A conveyor's gearmotor sits on this part, which bridges two bars under the rollers. Origin: the part's centre; y points along the motor's shaft.

- Bars: 20 mm square, along y, at x = ±90 mm. Each has M6 threads at y = ±95 mm.
- Gearmotor with pulley, 5.6 kg: its foot is 10 mm thick, with four 9 mm holes at x = ±55 mm, y = 0 and 90 mm.
- The motor gives 14 N m peak. Its belt runs upward at y = 128 mm, on a pulley with an effective radius of 20.5 mm.
- A side wall stands at y = 143 mm.
- The motor is changed from above, with the underside out of reach.
- 300 a year.

Since nobody can hold a nut underneath, the plate itself carries the motor's threads. That sets its thickness: 10 mm of S235 gives an M8 screw one and a quarter diameters, and an M8 × 20 through the motor's foot fills it exactly.

The belt pulls with 14 / 0.0205 = 680 N. It does so beyond the plate's edge, so the motor's two screws at y = 90 mm lift with 680 × 128 / 90 = 970 N. Taken at mid-span between the bars, this bends the plate with 970 × 0.18 / 4 = 44 N m. Even if only the 40 mm of width around those screws bore it, that would be 44,000 / (40 × 10² / 6) = 66 MPa, against a yield strength of 235. Strength would allow less thickness; the threads don't.

The outline is 206 × 220 mm, which puts the centres of the four 6.6 mm holes over the bars 13 and 15 mm from its edges, and leaves 33 mm to the side wall. It is laser cut, then drilled and tapped. Steel keeps the threads sound when motors are changed, and powder coat protects it.

The model, in CadQuery:

```python
"""Motor plate. x and y run from its centre; z = 0 is its underside, which lies on the bars."""

import cadquery as cq

CLEAR = {2.5: 2.9, 3: 3.4, 4: 4.5, 5: 5.5, 6: 6.6, 8: 9, 10: 11, 12: 13.5}  # ISO 273
TRAY_BAR_X = 90
MOTOR_PLATE = (200, 220, 10)
MOTOR_BOLTS = (110, 90)


def grid(dx, dy, centre=(0, 0)):
    return [(centre[0] + i * dx / 2, centre[1] + j * dy / 2) for i in (-1, 1) for j in (-1, 1)]


def tray_bolts():
    return grid(2 * TRAY_BAR_X, MOTOR_PLATE[1] - 30)


def motor_bolts():
    return grid(*MOTOR_BOLTS, (0, 45))


result = (
    cq.Workplane("XY")
    .box(MOTOR_PLATE[0] + 6, MOTOR_PLATE[1], MOTOR_PLATE[2], centered=(True, True, False))
    .edges("|Z")
    .fillet(5)
    .faces(">Z")
    .workplane(origin=(0, 0, 0))
    .pushPoints(motor_bolts())
    .hole(8)
    .faces(">Z")
    .workplane(origin=(0, 0, 0))
    .pushPoints(tray_bolts())
    .hole(CLEAR[6])
)
```
